A site connector has to show its rating, 60 A and 277/480 V, for as long as it is in use, although it is dragged over the ground, hosed down and left outdoors. The marking goes on the side of the nylon front housing, an 81 mm barrel, in a recess 0.3 mm deep that is centred 26.5 mm behind the mouth and measures 24 mm along the axis and 27.5 mm round the curve, with 4 mm corners; it is applied by hand at the bench, 20,000 times a year.

Dragging and hosing attack a label at its edges, so this one lies below the surface. It is self-adhesive polyester film, which stands water and bends easily round the barrel, cut on a steel-rule die.

At 0.2 mm thick in a 0.3 mm recess it stays 0.1 mm under the barrel's surface, and the ground rubs on the housing first. A film of more than 0.3 mm would stand proud and catch.

The label is 22 mm along the axis and about 25.4 mm round the curve. That leaves 1 mm on every side, enough for placing it by hand without an edge riding up on the recess's wall. The corners have a 3 mm radius, as sharp ones would lift first.

CAD program (OpenSCAD, mm):

```openscad
// Rating label.

$fn = 96;

BARREL_R = 40.5;
FLANGE_Z = 67;
LABEL_Z = 26.5;
LABEL_LENGTH = 22;
LABEL_WIDTH = 25;
LABEL_CORNER = 3;
LABEL_T = 0.2;
LABEL_SEAT_R = BARREL_R - 0.3;

// A plain ring.
module band(r0, r1, z0, z1) {
    rotate_extrude($fn = 360)
        translate([r0, z0])
            square([r1 - r0, z1 - z0]);
}

module rectangle_rounded(width, length, corner) {
    offset(r = corner)
        square([width - 2 * corner, length - 2 * corner], center = true);
}

r0 = LABEL_SEAT_R;
r1 = LABEL_SEAT_R + LABEL_T;

intersection() {
    translate([0, 0, LABEL_Z])
        rotate([90, 0, 0])
            linear_extrude(height = r1 + 1)
                rectangle_rounded(LABEL_WIDTH, LABEL_LENGTH, LABEL_CORNER);
    band(r0, r1, 0, FLANGE_Z);
}
```
